Chips and dust must not ride under the read head of our height gauge. Design a wiper for each end of the slider's housing, to sweep the column's front face as the slider moves up and down by hand.

Datum: the column's front face, 35 mm wide. A scale lies in it, 0.05 mm below the surface, and must not be scratched. The wiper goes on the inside of the housing's end wall. The upper wall begins 0.4 mm in front of the column and the lower one 1.5 mm; the space inside ends at 7.2 mm. Between wall and slider frame there is 1.2 mm at the lower end and 1.4 mm at the upper.

Each may add about 3 N of drag to the slider's 13 N. Light oil is always present. Two go into each gauge, so 8,000 a year.

Felt suits this job: it holds a little oil, catches dust and does not scratch the scale. It comes as self-adhesive sheet and is cut on a steel-rule die, so the part is a plain rectangle that fits either end.

The length is 35 mm, the full width of the column's face. The thickness is 1 mm, which goes into the tighter 1.2 mm gap in front of the frame.

The strip is 5 mm high. Set 0.3 mm into the column's face, it reaches 4.7 mm in front of it. That leaves 3.2 mm of glued height on the lower wall and 4.3 mm on the upper one. The free lip is at most 1.8 mm, short enough for 1 mm felt to stay upright while it drags.

The 0.3 mm of squeeze also covers the scale's 0.05 mm step, so the scale is swept along with the steel. Drag is to be tested.

The part in FreeCAD (millimetres):

```python
"""Wiper, drawn flat. The origin is the middle of the wiping edge, on the glued side; +Y points into the column.
In place, this edge lies 0.3 mm behind the column's front face."""

import FreeCAD as App
import Part
from FreeCAD import Vector

COL_W = 35
WIPER_H = 5
WIPER_T = 1

wiper = Part.makeBox(COL_W, WIPER_H, WIPER_T, Vector(-COL_W / 2, -WIPER_H, 0))

result = wiper
Part.show(result)
```
